A laboratory instrument carries a tablet on its lid, in a cradle that is open at the top. This part keeps the tablet from sliding out there.

- The tablet is 292 x 201 x 8.5 mm and weighs 0.78 kg. Datums are its top edge and its rear face.
- The cradle's back plate is 4 mm thick, with its rear face 8 mm behind the tablet's. It has two M4 threads, 24 mm apart, 61 mm below the top edge, and ends in a tongue 44 mm wide, 52 mm below that edge.
- A stand is screwed to the same face, up to 80 mm below the top edge.
- With the lid open, the tablet's top points 21 degrees below horizontal and pushes on the part with 0.78 x 9.81 x sin 21° = 2.7 N.
- Nothing may reach over the glass.
- It goes on after the tablet and comes off to change it.
- It is wiped with 70% ethanol.
- 200 a year.

Opening the lid turns the tablet's top edge downhill, so something has to stand across that edge. An L of 2 mm 5052 sheet does it with one bend. At 200 a year it is laser-cut and needs no tool of its own.

The 71.3 mm foot lies on the back plate with its lower 17 mm, around the screws, and reaches on freely to the edge. The upright leg is 15.5 mm high, so it covers 5.5 mm of the tablet's thickness and stops 3 mm short of the glass.

The leg stands 0.3 mm clear of the tablet. The screw holes are 5 mm for M4, which gives about 0.5 mm each way to set the hook against the edge.

Strength is no issue. Across the screw holes 30 mm of the 40 mm width remains, and 2.7 N x 14.5 mm / (30 x 2²/6) = 2 MPa. The part is tumbled and powder-coated to stand wiping.

The part in CadQuery (millimetres):

```python
"""Tablet keeper. Hooks the tablet's top edge from behind

y = 0 is the leg's outer face, 2.3 above the tablet's top edge, and y runs down the tablet.
z = 0 is the foot's rear face, 10 behind the tablet's, and z runs towards the glass.
RIM and the y of KEEPER_SCREWS are measured up from the cradle's lower edge.
"""

import cadquery as cq

TABLET = (292, 201, 8.5)
RIM = 6
KEEPER_W, KEEPER_T, KEEPER_SCREWS = 40, 2, [(-12, 146), (12, 146)]
KEEPER_Y = RIM + TABLET[1] + 0.3 + KEEPER_T


def angle(width, foot, height, thickness, radius):
    """A sheet with one bend: the foot runs along y, the wall up z."""
    return (
        cq.Workplane("YZ")
        .polyline([
            (0, 0),
            (foot, 0),
            (foot, thickness),
            (thickness, thickness),
            (thickness, height),
            (0, height),
        ])
        .close()
        .extrude(width / 2, both=True)
        .edges(cq.selectors.NearestToPointSelector((0, thickness, thickness)))
        .fillet(radius)
        .edges("|X and <Y and <Z")
        .fillet(radius + thickness)
    )


keeper = (
    angle(KEEPER_W, KEEPER_Y - KEEPER_SCREWS[0][1] + 8, 15.5, KEEPER_T, KEEPER_T)
    .copyWorkplane(cq.Workplane("XY", origin=(0, 0, KEEPER_T)))
    .pushPoints([(-x, KEEPER_Y - y) for x, y in KEEPER_SCREWS])
    .hole(5)
)

result = keeper
```
